- Carries the cross slide on the hand-turned work spindle of a grinding fixture.
- Datum: the spindle's mounting face, 70 mm across; distances run forward.
- Spindle: 23.98 mm spigot, 3 mm long; four M6 threads on a 44 mm circle, 30° above and below horizontal. A 15.2 mm pinion passes through.
- Slide: shoulders at 16.5 mm; dovetail 41 mm wide at its neck, 8.3 mm high, 76° flanks. It moves 12.5 mm each way and must be set level to the spindle's index.
- Gib above the dovetail: 52 mm long, 8 mm thick, its back 26 mm above the axis. Four M5 screws press it down, at 12 and 20.5 mm each side of centre.
- Stop dogs clamp on a 92 mm rim; their nuts, at 35.5 to 42 mm radius, reach 2.75 mm forward.
- Loads: 100 N, 66.5 mm ahead of the slide's shoulders; 10 N m about the axis.
- Coolant, grit.
- 1,000 a year.

The plate is a 92 mm disc of O1, turned first, then milled, hardened and ground, because the slide and grit wear its ways.

The dovetail slot is open at both ends, so cutter and wheel run through. Its lower flank guides the slide. The upper one stands 0.2 mm clear, since the gib bears there from its own recess. The guide is 82 mm long at the neck, and 70 mm still overlaps at full travel. No wheel can grind a sharp corner between the lower flank and the slot's floor, and a radius there over 0.16 mm would hold the slide's edge off the flank. So the flank runs on into a run-out groove in the floor, 3 mm wide and 0.5 mm deep, where the wheel may leave a radius of up to 0.56 mm.

A 24 mm bore centres the plate on the spigot. The 6.6 mm screw holes leave 0.3 mm round each M6 screw, enough to turn the slot level before tightening. Low screw heads sink 4.3 mm below the slot's floor, out of the slide's way, with 3.7 mm of steel under them.

A 3 mm deep groove in the back, from 70 to 84 mm in diameter, is the front part of the dog nuts' track. That leaves 5 mm below the slot, and 4.5 mm below the run-out groove.

The model, in build123d:

```python
"""Dovetail plate, drawn from the slide's shoulders: z runs back to the spindle's face at 16.5, and y is up."""

from math import cos, radians, sin, tan
from build123d import *

EDGE = 0.5  # usual chamfer
CLEAR = {3: 3.4, 4: 4.5, 5: 5.5, 6: 6.6, 8: 9}  # by thread size
COUNTERBORE = {3: 6, 5: 9.5, 6: 11, 8: 15}
DRUM_D = 92
TRACK_ID, TRACK_OD, TRACK_DEPTH = 70, 84, 3  # room for the dog nuts
SPIGOT_D = 24
FLANGE_M = 6
FLANGE_SINK = 4.3
FLANGE_CIRCLE, FLANGE_ANGLES = 44, (30, 150, 210, 330)
DOVE_PLATE_T, DOVE_DEPTH, DOVE_W, DOVE_ANGLE, DOVE_GAP, LIP_EDGE = 16.5, 8.5, 41, 76, 0.2, 0.8
DOVE_RISE = 1 / tan(radians(DOVE_ANGLE))
RUNOUT_W, RUNOUT_DEPTH = 3, 0.5  # groove in the slot's floor, for the wheel that grinds the lower flank
GIB_L = 52
GIB_TOP = 26
GIB_R = 3.5
GIB_PLAY = 0.2
GIB_M, GIB_SETS, GIB_LOCKS = 5, (-12, 12), (-20.5, 20.5)  # the inner screws take up play, the outer ones lock
GIB_SCREWS = sorted(GIB_SETS + GIB_LOCKS)
UP = (Align.CENTER, Align.CENTER, Align.MIN)


def polar(r, angle):
    return r * cos(radians(angle)), r * sin(radians(angle))


def flange_holes(turn=0):
    return [polar(FLANGE_CIRCLE / 2, a + turn) for a in FLANGE_ANGLES]


def dovetail():
    """Section across the cross slide, (y, z) from its shoulders."""
    neck, foot = DOVE_W / 2, DOVE_W / 2 + DOVE_DEPTH * DOVE_RISE
    return [(-neck, 0), (neck, 0), (foot, DOVE_DEPTH), (-foot, DOVE_DEPTH)]


def turned(points):
    """Half section of a turned piece from (diameter, z) or (diameter, z, chamfer) corners."""
    with BuildSketch(Plane.XZ) as section:
        Polygon(*[(d / 2, z) for d, z, *_ in points], align=None)
        for d, z, *edge in points:
            if edge:
                chamfer(section.vertices().sort_by_distance((d / 2, z))[0], edge[0])
    return section.sketch


back, mouth = DOVE_PLATE_T, DOVE_W / 2 + LIP_EDGE
section = turned([(SPIGOT_D, 0), (DRUM_D, 0), (DRUM_D, back, EDGE), (TRACK_OD, back), (TRACK_OD, back - TRACK_DEPTH), (TRACK_ID, back - TRACK_DEPTH), (TRACK_ID, back), (SPIGOT_D, back)])
with BuildPart() as plate:
    revolve(section.faces(), Axis.Z)
    with BuildSketch(Plane.YZ):
        with Locations((0, 0), (DOVE_GAP, 0)):  # the upper flank stands clear: the gib bears there
            Polygon(*dovetail(), align=None)
            Polygon((-mouth, 0), (mouth, 0), (mouth - 2, 2), (2 - mouth, 2), align=None)
        foot, runout_floor = dovetail()[-1][0], DOVE_DEPTH + RUNOUT_DEPTH
        Polygon((foot, DOVE_DEPTH), (foot + RUNOUT_W, DOVE_DEPTH), (foot + RUNOUT_W, runout_floor),
                (foot - RUNOUT_DEPTH * DOVE_RISE, runout_floor), align=None)  # its outer wall carries on the lower flank
    extrude(amount=DRUM_D / 2, both=True, mode=Mode.SUBTRACT)
    with BuildSketch():
        RectangleRounded(GIB_L + 2 * GIB_PLAY, 2 * (GIB_TOP + GIB_PLAY), GIB_R)
        split(bisect_by=Plane.ZX)
    extrude(amount=DOVE_DEPTH, mode=Mode.SUBTRACT)
    with Locations(*[Pos(x, GIB_TOP, DOVE_DEPTH / 2) * Rot(-90, 0, 0) for x in GIB_SCREWS]):
        Cylinder(GIB_M / 2, DRUM_D / 2, align=UP, mode=Mode.SUBTRACT)
    with Locations(Pos(0, 0, DOVE_DEPTH) * Rot(180, 0, 0)), Locations(*flange_holes()):
        CounterBoreHole(CLEAR[FLANGE_M] / 2, COUNTERBORE[FLANGE_M] / 2, FLANGE_SINK)

result = plate.part
```
